One fastener is wanted for three places on the aluminium frame of a fishing reel, each of which lets a flat steel part move beneath it.

- Two places: hold down the rim of a 1.5 mm plate of 14.7 mm radius. It swings about an axis 17 mm from the fastener's, and must stay free.
- There the frame is 4 mm thick, with a spool turning 0.5 mm behind it. Nothing may stick out at the back.
- Third place: pivot for a 1.5 mm thick pawl with a 4.5 mm hole. The pawl can push sideways with 610 N, at 0.75 mm above the seat.
- A gear turns 3.2 mm above the pawl's seat.
- The frame may be tapped. Each hole is opened out to 3.3 mm for the first 1 mm below the seat. The reel must come apart for service.
- Salt water.
- 9,000 a year in all.

A shoulder screw suits all three places: it tightens on its shoulder while the part beneath stays free. The shoulder is 1.7 mm long over 1.5 mm parts, so the play is 0.2 mm.

The 4.2 mm shoulder fits the pawl's hole and clears the swinging plate's rim by 0.2 mm. A 7 mm head laps that rim by 1.2 mm. The head is 1 mm thick, so the screw stands 2.7 mm high, 0.5 mm below the gear. A slot takes the driver.

The M3 × 0.5 thread ends 4 mm below the shoulder, flush with the back of the frame. Its neck is 2.68 mm thick, too thick for the tapped bore of about 2.5 mm, so it sits in the hole's wider mouth. The frame's thread begins 1 mm below the seat, so the pawl's push also crosses the screw's 2.39 mm thread core, and shears it at 610 / 4.5 = 136 MPa. Tightening it to well over 610 × 1.75 / 2.1 = 510 N keeps the shoulder from tipping.

I have it cold headed from 304 stainless, with the thread rolled. Heading hardens the steel, and 9,000 a year from one shape helps to pay for the tools. Thread lock secures it.

The part in CadQuery (millimetres):

```python
"""Stud. A shoulder screw; two hold the clutch plate down and one carries the pawl."""

import cadquery as cq

STUD_THREAD = (3, 0.5)
STUD_D = 4.2
STUD_L = 4
STUD_SHOULDER = 1.7

r, pitch, top = STUD_THREAD[0] / 2, STUD_THREAD[1], STUD_SHOULDER + 1
blank = r - 0.325 * pitch  # the thread is rolled up from this radius

stud = (
    cq.Workplane("XZ")
    .polyline([
        (0, -STUD_L), (r, -STUD_L), (r, -pitch), (blank, -pitch), (blank, 0), (STUD_D / 2, 0), (STUD_D / 2, STUD_SHOULDER),
        (3.5, STUD_SHOULDER), (3.5, top - 0.4), (3.1, top), (0, top),
    ])
    .close()
    .revolve(360, (0, 0, 0), (0, 1, 0))
)
slot = cq.Workplane("XY").workplane(offset=top).rect(8, 0.8).extrude(-0.6)

result = stud.cut(slot)
```
